At the lower end of a motor shaft, one small part has to clamp the rotor's hub upward and carry the magnet that an angle sensor reads. Measured from the hub's lower face, the shaft ends 0.2 inside and has an M2.5 thread 6.5 deep; the hub's hole is 5 across. The disc magnet is 6 across and 2.5 thick. The sensor's circuit board lies 6.4 below the hub, and the magnet's face should stand 2 to 2.5 above the board, centred on the axis. The shaft reverses at up to 200 rpm, but its torque passes through a flat and not through this part. It works in a closed, dry housing, warmed by the motor. Yearly need: 300.

Steel round the magnet would draw its field away from the sensor, so this is a brass screw with a seat in its head. It is turned from 8 mm hexagon bar, which gives the spanner its flats without milling.

The head is 4.2 high, which puts the magnet's face 6.4 - 4.2 = 2.2 above the board. The seat is 6.05 across and 2.5 deep, so the magnet sits flush and nearly centred. About 1 mm of brass stays round it at the flats and 1.7 behind it. The head reaches well past the hub's 5 mm hole.

The shank is 5.5 long. Its first 1.2 is relieved to 1.8, so the thread runs out before the head and the head can seat. The remaining 4.3 is M2.5 thread. The relief is the weakest section: 250 N of clamping over 2.5 mm² makes 100 MPa.

The model, in FreeCAD:

```python
"""Magnet holder. A brass screw that clamps the rotor hub and carries the encoder's magnet in its head."""

import math

import FreeCAD as App
import Part
from FreeCAD import Vector

LEAD_IN = 0.3  # chamfer on the thread's end
HOLDER_AF, HOLDER_H, HOLDER_SHANK, HOLDER_RELIEF, ENCODER_MAGNET = 8, 4.2, 5.5, (1.8, 1.2), (6, 2.5)


def rim(part, z):
    """The outer edges of the flat face at that height."""
    return [e for e in part.Edges if abs(e.CenterOfMass.z - z) < 1e-4]


corner_radius = HOLDER_AF / 2 / math.cos(math.pi / 6)
corners = [
    Vector(corner_radius * math.cos(i * math.pi / 3), corner_radius * math.sin(i * math.pi / 3), -HOLDER_H)
    for i in range(6)
]
head = Part.Face(Part.makePolygon(corners + corners[:1])).extrude(Vector(0, 0, HOLDER_H))
relief = Part.makeCylinder(HOLDER_RELIEF[0] / 2, HOLDER_RELIEF[1])
thread = Part.makeCylinder(2.5 / 2, HOLDER_SHANK - HOLDER_RELIEF[1], Vector(0, 0, HOLDER_RELIEF[1]))  # M2.5
thread = thread.makeChamfer(LEAD_IN, rim(thread, HOLDER_SHANK))
magnet_bore = Part.makeCylinder((ENCODER_MAGNET[0] + 0.05) / 2, ENCODER_MAGNET[1], Vector(0, 0, -HOLDER_H))

holder = head.multiFuse([relief, thread]).cut(magnet_bore).removeSplitter()

result = holder
Part.show(result)
```
